The left wing of a 17 m/s survey drone needs its roll control flap. The cut-out in the wing is 283 mm long. The hinge line runs along the underside, 0.4 mm above its face, and the datum is the line's inner end, 1.5 mm into the cut-out. The wing's upright rear wall stands 1.6 mm ahead of the hinge line, and its trailing edge, 3.2 mm thick, lies 40 mm behind. Just behind the hinge the wing is about 10 mm thick at the inner end and 9 at the outer.

Three hinge leaves, 15 mm wide, 12 long and 0.8 thick, sit at 28, 140 and 252 mm. The control horn's base, 20 x 16 mm, is centred at 83 mm, 12 mm behind the hinge line. The flap swings 25 degrees each way. Air presses on it with up to 2 N, and a stalled servo puts 16 N on the horn. We need 300 a year, for outdoor use in dry weather.

With only 2 N of air spread along it, the flap can be solid bead foam, moulded in a two-part mould and light enough for a small servo. It is 280 mm long, which leaves 1.5 mm free at each end.

The hinge on the underside decides the nose. When the flap rises, its top edge swings forward. An upright nose 10.2 mm high would come 2.7 mm ahead of the hinge line at 25 degrees and hit the wall at 1.6 mm. So the nose starts 1.6 mm behind the hinge, is upright for 3.6 mm, and then leans back by 3.5 mm to the top. At full travel it stays behind the hinge line.

Thickness runs from 10.2 mm at the inner end to 8.8 at the outer, then down to the 3.2 mm trailing edge, in line with the wing. Recesses 0.8 mm deep take the leaves flush with the underside and place the horn's base for gluing.

The part in CadQuery (millimetres):

```python
"""Aileron left.

x runs outward from the aircraft's middle, y aft from the hinge line, z up from the flap's underside:
the brief's datum lies at x = 527, y = 0, z = 0.4.
"""

import cadquery as cq

PLAY = 0.2  # glue gap round a hinge leaf or the horn's base, on each side
CHORD = 242
EDGE_T = 3.2
AILERON_X, AILERON_Y, AILERON_HINGES = (527, 807), 202, (555, 667, 779)
AILERON_SERVO = (610, 125, 7.1)  # the arm's plane and the shaft
HINGE = (15, 12, 0.8)
HINGE_GAP = 1.6
HORN_BASE = (20, 16, 1.5)
AILERON_HORN = 12


def flap_section(chord, thick):
    """Behind a hinge on the underside; the nose leans back, to let it rise."""
    return [(HINGE_GAP, 0), (chord, 0), (chord, EDGE_T), (HINGE_GAP + 3.5, thick), (HINGE_GAP, 3.6)]


def make_aileron_left():
    flap = (
        cq.Workplane("YZ", origin=(AILERON_X[0], 0, 0))
        .polyline(flap_section(CHORD - AILERON_Y, 10.2))
        .close()
        .workplane(offset=AILERON_X[1] - AILERON_X[0])
        .polyline(flap_section(CHORD - AILERON_Y, 8.8))
        .close()
        .loft(ruled=True, combine=True)
    )
    leaf_recesses = (
        cq.Workplane("XY", origin=(0, 0, -1))
        .pushPoints([(x, (HINGE[1] + PLAY) / 2) for x in AILERON_HINGES])
        .rect(HINGE[0] + 2 * PLAY, HINGE[1] + PLAY)
        .extrude(HINGE[2] + 1)
    )
    horn_recess = (
        cq.Workplane("XY", origin=(AILERON_SERVO[0], AILERON_HORN, -1))
        .rect(HORN_BASE[0] + 2 * PLAY, HORN_BASE[1] + 2 * PLAY)
        .extrude(HINGE[2] + 1)
    )
    return flap.cut(leaf_recesses).cut(horn_recess)


result = make_aileron_left()
```
